Where a drive shaft leaves an oily gear housing, this part holds the shaft's seal.

- Datum: outer face of the housing's side wall, on the shaft's axis.
- Shaft: 80 diameter at the seal, 515 rpm.
- Seal: 80 x 100 x 10 lip seal, pressed in, with its open side to the housing.
- Wall: 150 mm opening; six M8 threads on a 184 circle; a 2 mm rubber gasket, squeezed to 1.6.
- The opening isn't machined true to the shaft.
- Room: a guard plate leaves a 230 mm hole. A belt pulley's hub, 130 diameter, starts 20 from the wall. Outside the hub the pulley is hollow up to 300 diameter, 45 deep.
- Splashing gear oil inside at no pressure, a dry belt outside.
- 6 a year.

Since the wall's opening can't centre the seal, the cover has no spigot. It lies flat on its gasket, is centred on the shaft, and only then screwed down; 9 mm holes for M8 allow half a millimetre each way.

I turn it from S355 hollow bar in two chuckings. The outside of 220 gives the gasket a land 35 mm wide round the opening and passes the guard's hole with 5 mm all round. It is 15 thick. On the squeezed gasket its face stands 16.6 from the wall, 3.4 short of the pulley's hub. The screw heads stand further out, but on their 184 circle they reach into the pulley's hollow.

The seal's seat is 100 diameter and 11 deep, so the seal sits 1 mm below the outer face. Behind it a 4 mm lip of 90 bore stops the seal, and leaves the shaft 5 mm all round. A 1 mm chamfer leads the seal in.

The model, in build123d:

```python
"""Seal cover. It is centred on the pulley shaft before its screws are tightened.

z points out of the housing; z = 0 is the face on the gasket, 1.6 outside the wall.
"""

import math
from build123d import *

CLEAR = {6: 6.6, 8: 9, 10: 11, 12: 13.5, 16: 17.5, 20: 22}
EDGE = 1


def circle(radius, count, start=0):
    turns = [math.radians(start + 360 * k / count) for k in range(count)]
    return [(radius * math.cos(a), radius * math.sin(a)) for a in turns]


SHAFT_D = 80
SEAL_COVER_D = 220
SEAL_COVER_T = 15
SEAL_COVER_HOLES = circle(92, 6)
SHAFT_SEAL_H, SHAFT_SEAL_W = 10, 10  # DIN 3760, 80 x 100 x 10


def top(z):
    return Plane.XY.offset(z)


def drilled(planes, points, d, depth):
    """Plain or tapped holes; a thread is drawn at its major diameter."""
    with Locations(*(planes if isinstance(planes, list) else [planes])), Locations(*points):
        Hole(d / 2, depth)


def section(*corners):
    """Half section of a round piece from (radius, height) corners; a third number chamfers that corner."""
    with BuildSketch(Plane.XZ) as half:
        Polygon(*[corner[:2] for corner in corners], align=None)
        for r, z, size in (corner for corner in corners if len(corner) == 3):
            chamfer(half.vertices().sort_by_distance((r, z, 0))[0], size)
    return half.sketch


seat, lip, floor = SHAFT_D / 2 + SHAFT_SEAL_H, SHAFT_D / 2 + 5, SEAL_COVER_T - SHAFT_SEAL_W - EDGE
with BuildPart() as cover:
    revolve(section((lip, 0), (SEAL_COVER_D / 2, 0), (SEAL_COVER_D / 2, SEAL_COVER_T, EDGE), (seat, SEAL_COVER_T, EDGE), (seat, floor), (lip, floor)), Axis.Z)
    drilled(top(SEAL_COVER_T), SEAL_COVER_HOLES, CLEAR[8], SEAL_COVER_T)

result = cover.part
```
